A servo motor's rotor core is made of two packs of 0.5 mm sheets that meet face to face. This sheet closes each pack on the side where they meet. Pack follows pack out of the same press, so it must also keep a finished pack from catching on the next.

Requirements, with angles from the shaft's keyway:
- The neighbouring sheet has four round pegs, 2 mm across and 0.25 mm high, on a 38 mm circle at 45°, 135°, 225° and 315°.
- Its outer face must lie flat on the other pack.
- The shaft is 24.04 mm, a press fit, with a keyway 4 mm wide whose floor is at radius 10.7.
- Eight arc magnets, each covering 41.5° with an inner radius of 25.73 mm and edges 1.4 mm thick, are glued on. The gaps between them are centred at 18.75° and every 45° on.
- It carries magnetic flux like the rest of the pack.
- 12,000 a year.

Because it carries flux and comes out of the same press as its neighbours, this sheet is stamped from the same 0.5 mm M400-50A steel.

Four plain 2 mm holes take the neighbour's pegs. The pegs are 0.25 mm high and the sheet is 0.5 mm thick, so they end inside it. With no pegs of its own the outer face stays flat, and the next pack has nothing to clinch to.

The bore is 24 mm, 0.04 mm under the shaft for the press fit. A tab 3.9 mm wide and 1.2 mm high runs in the keyway with 0.1 mm to spare at the floor, and sets the angle.

The outside is 51.4 mm, which leaves 0.03 mm for glue under the magnets. Eight ribs, 1.2 mm wide and 0.8 mm high, stand in the gaps between them. A gap is 3.5°, or 1.6 mm, so the ribs place the magnets without jamming, and they stay below the 1.4 mm edges.

The model, in build123d:

```python
"""Rotor end lamination."""

import math
from build123d import *

SHEET = 0.5
INTERLOCK_D = 2
POLES, ROW_SKEW = 8, 7.5
CORE_D = 51.4
CORE_BORE = 24
CORE_RIB_W, CORE_RIB_H = 1.2, 0.8
ROTOR_INTERLOCK_PCD, ROTOR_INTERLOCKS = 38, 4
CORE_KEY_W, CORE_KEY_H, CORE_KEY_PLAY = 4, 1.2, 0.1  # a tab in each sheet runs in the shaft's long keyway


def polar(radius, degrees):
    return radius * math.cos(math.radians(degrees)), radius * math.sin(math.radians(degrees))


def circle_of(pcd, count, start=0):
    return [polar(pcd / 2, start + 360 * k / count) for k in range(count)]


ROTOR_INTERLOCK_XY = circle_of(ROTOR_INTERLOCK_PCD, ROTOR_INTERLOCKS, 45)


def rotor_blank():
    """The poles lie half the rows' offset beside the tab, so a pack that is turned over serves the second row."""
    with BuildSketch() as blank:
        Circle(CORE_D / 2)
        with PolarLocations(CORE_D / 2, POLES, 180 / POLES - ROW_SKEW / 2):
            Rectangle(2 * CORE_RIB_H, CORE_RIB_W)  # ribs that locate the magnets
        Circle(CORE_BORE / 2, mode=Mode.SUBTRACT)
        with Locations((CORE_BORE / 2, 0)):
            Rectangle(2 * CORE_KEY_H, CORE_KEY_W - CORE_KEY_PLAY)
    return blank.sketch


blank = rotor_blank()
points = ROTOR_INTERLOCK_XY

with BuildPart() as sheet:
    extrude(blank, SHEET)
    with Locations(points):
        Hole(INTERLOCK_D / 2)

result = sheet.part
```
